A servo motor's stator is a stack of toothed sheets, stamped from 0.35 mm varnished electrical steel. At each end, 1.75 mm of stack must let the coil ends through and centre an end bracket. Design the sheet for those ends. Sizes are from the motor's axis.

- Outline as on the toothed sheets: 40 square, corners cut back to 12.5 from the centre lines (R3 inside, R2 outside), and two weld grooves underneath at x = ±6.5, 1.8 wide and 0.4 deep.
- The brackets' four centring tongues are turned to 37.98 diameter, 15 wide, on the centre lines.
- Coil ends and their insulators fill a radius of 17.75.
- M2 screws pass at (±17.6, ±10.4).
- A 1.5 spring pin is pressed in at (9.95, -17.45).
- 200,000 a year.

The outline is given, so the opening is the real design. I stamp the sheet from the same 0.35 mm strip as the toothed ones; five make the 1.75 mm, and they bond and weld like the rest.

A plain 38 mm circle would suit the tongues but leave only 0.3 mm of steel beside the screw holes. So the opening has four arcs of 38 mm on the centre lines, where the tongues are, and four of 35.6 mm on the diagonals. These just clear the coil ends and leave about 1.4 mm beside the 2.3 mm screw holes and the pin. On the flats, 1 mm remains outside the register.

The 38 mm arcs carry a band of 0 to +0.07 mm. One punch cuts the whole opening, so all four arcs share one centre.

CAD program (build123d, mm):

```python
"""End lamination."""

from math import asin, cos, degrees, radians, sin
from build123d import *

SQUARE = 40
HALF = SQUARE / 2
FLUTE_SIDE = 12.5
FLUTE_R = 3
LOBE_R = 2
M2_CLEAR = 2.3
TIE_X, TIE_Y = 17.6, 10.4
TIE_PLACES = [(sx * TIE_X, sy * TIE_Y) for sx, sy in ((1, 1), (-1, 1), (-1, -1), (1, -1))]
DOWEL_D = 1.5
DOWEL_INSET = 2.55  # from the underside and the flute: the pin's centre keeps 1.5 d from both, and from the coil room
DOWEL_PLACE = (FLUTE_SIDE - DOWEL_INSET, DOWEL_INSET - HALF)
COIL_ROOM_D = 35.6
REGISTER_D = 38
REGISTER_W = 15
REGISTER_STEP = 4.5
SHEET_T = 0.35
WELD_X, WELD_W, WELD_DEPTH = 6.5, 1.8, 0.4  # two grooves underneath take the laser seams that bond every sheet to earth
PUNCH_R = 0.2


def turned(x, y, angle):
    a = radians(angle)
    return x * cos(a) - y * sin(a), x * sin(a) + y * cos(a)


def rounded(*corners):
    """An outline from corners (x, y) or (x, y, radius)."""
    with BuildSketch() as outline:
        Polygon(*[c[:2] for c in corners], align=None)
        for c in (c for c in corners if len(c) == 3):
            fillet(outline.vertices().sort_by_distance(c[:2])[0], c[2])
    return outline.sketch


def sheet_corners():
    """The outline of every sheet as (x, y, radius): the body's section, and the two weld grooves."""
    flute = [(HALF, FLUTE_SIDE, LOBE_R), (FLUTE_SIDE, FLUTE_SIDE, FLUTE_R), (FLUTE_SIDE, HALF, LOBE_R)]
    groove = [(-WELD_W / 2, 0), (WELD_DEPTH - WELD_W / 2, WELD_DEPTH), (WELD_W / 2 - WELD_DEPTH, WELD_DEPTH), (WELD_W / 2, 0)]
    return [*[(*turned(x, y, angle), r) for angle in (-90, 0, 90, 180) for x, y, r in flute], *[(middle + x, y - HALF, PUNCH_R) for middle in (-WELD_X, WELD_X) for x, y in groove]]


def sheet_blank():
    with BuildSketch() as blank:
        add(rounded(*sheet_corners()))
        with Locations(*TIE_PLACES):
            Circle(M2_CLEAR / 2, mode=Mode.SUBTRACT)
        with Locations(DOWEL_PLACE):
            Circle(DOWEL_D / 2, mode=Mode.SUBTRACT)
    return blank.sketch


def opening_corners():
    """The opening of an end sheet as (x, y, radius): four arcs of the register between four of the coil room, each with a short tangent at its ends."""
    def arc(r, middle, half):
        """The ends of two tangents to the circle, and the corner between them."""
        return [(*turned(r, -2 * PUNCH_R, middle - half), PUNCH_R), (*turned(r / cos(radians(half)), 0, middle), r), (*turned(r, 2 * PUNCH_R, middle + half), PUNCH_R)]
    half = degrees(asin(REGISTER_W / REGISTER_D))
    return [corner for angle in range(0, 360, 90) for corner in arc(REGISTER_D / 2, angle, half) + arc(COIL_ROOM_D / 2, angle + 45, 45 - half - REGISTER_STEP)]


with BuildPart() as part:
    with BuildSketch():
        add(sheet_blank())
        add(rounded(*opening_corners()), mode=Mode.SUBTRACT)
    extrude(amount=SHEET_T)

result = part.part
```
